Two of these soft fingers, facing each other, grip a thin-walled tray by its ends, each pressing with at least 9 N at 100 kPa of air and opening at rest or under 20 kPa of vacuum. The root sits in a pocket 35 × 19 mm with 3.5 mm corners, 16 mm deep, in the underside of a 40 × 24 mm housing, round a plug that measures 29.2 × 13.2 mm for its top 3 mm and 30.8 × 14.8 mm below; the tray's end lies 1 mm inside the housing's gripping face. From the housing's lower face it may reach 65 mm down, it passes a notch 46 mm wide, its back must stay within 28 mm of the housing's middle, and 300 are needed a year.

The finger must be its own spring, seal and actuator, so I mould it in silicone of 60 Shore A, in two mould halves round a core.

It is moulded open. The gripping face follows an 82 mm radius through 44°, so the tip is 57 mm down and 24 mm back from the tray. Behind the face are four folds with 2 mm walls. The gripping wall is 3.5 mm thick under the grooves and stretches less, so pressure curls the finger inward. I expect about 11 N at the tip, to be tested. Six ridges stand 0.6 mm proud for grip.

The root wall is 2.5 mm in a 2.1 mm gap, and that 0.4 mm squeeze is the seal. A bead inside its top edge hooks over the plug's shoulder.

The widest fold's room is 35.4 mm, and the core leaves through a 28.4 mm opening, which silicone can stretch over. The necks between the folds are tighter: the last fold's core, 31.4 mm wide, must pass one of 22.6 mm, whose edge grows from 61.5 to 95.7 mm round, or by 56%. Silicone can take that too. The widest section, 41 mm, clears the notch by 2.5 mm a side.

CAD program (CadQuery, mm):

```python
"""Finger. Its origin is the middle of the housing's top, 24 mm above the housing's lower face; it grips toward +y."""

import math
import cadquery as cq

HOUSING_H = 24
ROOT_W, ROOT_T, ROOT_R, ROOT_H, ROOT_WALL = 35, 19, 3.5, 16, 2.5
BEAD = 0.8
BEAD_H = 3
FINGER_T, FINGER_WALL = 28, 2
CURL_R, GRIP_Y = 82, 12  # arc of the gripping face; the finger is moulded open, and vacuum only shuts its grooves
FOLDS = ((7, 39.4), (16, 39.4), (25, 38.4), (34, 35.4))  # angle along the arc, width
FOLD_ANGLE, FOLD_R, FOLD_BACK_R, FOLD_FRONT_R = 7.2, 3.2, 12, 4.5
GRIP_WALL = ((0.3, 37, 0.8, 7, 2.5, 2.5), (4, 40.5, 0, 7, 2.5, 2.5), (12, 41, 0, 7, 2.5, 2.5), (20, 40.6, 0, 7, 2.5, 2.5),
             (28, 39, 0, 7, 2.5, 2.5), (36, 35.5, 0, 6.5, 2.5, 2.5), (41, 31, 0, 5.5, 2, 2), (44, 27, 0.3, 4.5, 1.5, 1.5))
WRIST = ((0, 33, 3, 21, 3, 7), (5, 33, 3, 21, 3, 7))
NAIL = ((35, 31, 1.5, 22, 2, 7), (39, 29, 1.5, 17, 2, 6), (41.5, 27, 1.5, 10, 1.5, 3.5), (43.6, 24, 1.5, 4, 1, 1))
WRIST_ROOM = ((-1, 28.6, 5.5, 18.6, 1.5, 5), (7, 28.6, 5.5, 18.6, 1.5, 5))
NAIL_ROOM = ((33.5, 22, 3.8, 13.5, 1.5, 5), (38, 21, 3.8, 10.5, 1.5, 4))
NECKS, NECK_FRONT, NECK_BACK, NECK_R = (30.4, 29.4, 26.6), 5.4, 16, 6  # between the folds: widths, depths, corner radius
NECK_FLOOR, GROOVE_R = 3.5, 0.9  # gripping wall under a neck; round floor of the grooves
DIMPLE_L, DIMPLE_R, DIMPLE_AT = 19, 5, (41.5, 17)  # hollow in the back of the tip; angle and depth of its centre
RIDGES, RIDGE_R = ((22, 34), (26, 33), (30, 32), (34, 30), (38, 27), (42, 23)), 1.2  # angle, length
CURL_AXIS = (0, -CURL_R), (-1, -CURL_R)  # two points, in the plane of any section


def across_finger(angle):
    a = math.radians(angle)
    return cq.Plane(
        origin=(0, GRIP_Y - CURL_R * (1 - math.cos(a)), -HOUSING_H - CURL_R * math.sin(a)),
        xDir=(1, 0, 0),
        normal=(0, math.sin(a), math.cos(a)),
    )


def finger_section(angle, width, front, back, front_r, back_r):
    section = (
        cq.Sketch()
        .push([(0, -(front + back) / 2)])
        .rect(width, back - front)
        .reset()
        .vertices("<Y")
        .fillet(back_r)
        .reset()
        .vertices(">Y")
        .fillet(front_r)
        .reset()
    )
    return cq.Workplane(across_finger(angle)).placeSketch(section)


def finger_loft(rows):
    sections = [face.outerWire() for row in rows for face in finger_section(*row).val()]
    return cq.Workplane(obj=cq.Solid.makeLoft(sections))


def finger_fold(angle, width, wall):
    """One fold of the bellows; with a wall, the air inside it."""
    half = FOLD_ANGLE / 2 - math.degrees(wall / (CURL_R - FINGER_T + 2 * FINGER_WALL))
    section = finger_section(angle - half, width - 2 * wall, 1 + 1.6 * wall, FINGER_T - wall, FOLD_FRONT_R - wall, FOLD_BACK_R - wall)
    fold = section.revolve(2 * half, *CURL_AXIS)
    flanks = fold.faces("%PLANE and (not |X)")
    return flanks.edges().fillet(FOLD_R - wall)


def finger_neck(k, wall):
    """The web from one fold to the next; with a wall, the air inside it."""
    start, end = FOLDS[k][0], FOLDS[k + 1][0]
    section = finger_section(start, NECKS[k] - 2 * wall, NECK_FLOOR if wall else NECK_FRONT, NECK_BACK - wall, 1.5, NECK_R - wall)
    return section.revolve(end - start, *CURL_AXIS)


def finger_bellows(wall):
    bodies = cq.Workplane()
    for angle, width in FOLDS:
        bodies.add(finger_fold(angle, width, wall))
    for k in range(len(NECKS)):
        bodies.add(finger_neck(k, wall))
    bellows = bodies.combine()
    if not wall:
        roots = [edge for flank in bellows.faces().vals() for root in flank.innerWires() for edge in root.Edges()]
        bellows = bellows.newObject(roots).fillet(GROOVE_R)
    return bellows


def finger_nail():
    dimple = (
        cq.Workplane(across_finger(DIMPLE_AT[0]))
        .transformed(rotate=(0, 90, 0), offset=(0, -DIMPLE_AT[1], 0))
        .cylinder(DIMPLE_L, DIMPLE_R)
        .edges("%CIRCLE")
        .fillet(DIMPLE_R - 0.5)
    )
    return finger_loft(NAIL).cut(dimple)


def root_outline(inset):
    return cq.Sketch().rect(ROOT_W - 2 * inset, ROOT_T - 2 * inset).vertices().fillet(max(ROOT_R - inset, 1.5)).reset()


def finger_outside():
    bodies = (
        cq.Workplane()
        .add(finger_loft(GRIP_WALL))
        .add(finger_loft(WRIST))
        .add(finger_nail())
        .add(finger_bellows(0))
    )
    outside = (
        cq.Workplane("XY", origin=(0, 0, ROOT_H - HOUSING_H))
        .placeSketch(root_outline(0))
        .extrude(-ROOT_H - 1)
    )
    for angle, length in RIDGES:
        ridge = (
            cq.Workplane(across_finger(angle))
            .transformed(rotate=(0, 90, 0), offset=(0, -RIDGE_R / 2, 0))
            .cylinder(length, RIDGE_R)
        )
        outside = outside.union(ridge)
    return outside.union(bodies)


def finger_inside():
    bodies = (
        cq.Workplane()
        .add(finger_loft(WRIST_ROOM))
        .add(finger_loft(NAIL_ROOM))
        .add(finger_bellows(FINGER_WALL))
    )
    mouth = (
        cq.Workplane("XY", origin=(0, 0, ROOT_H - HOUSING_H))
        .placeSketch(root_outline(ROOT_WALL + BEAD))
        .extrude(-BEAD_H)
    )
    room = (
        cq.Workplane("XY", origin=(0, 0, ROOT_H - HOUSING_H - BEAD_H))
        .placeSketch(root_outline(ROOT_WALL))
        .extrude(BEAD_H - ROOT_H + 0.5)
    )
    return mouth.union(room).union(bodies)


outside, inside = finger_outside(), finger_inside()

result = outside.cut(inside)
```
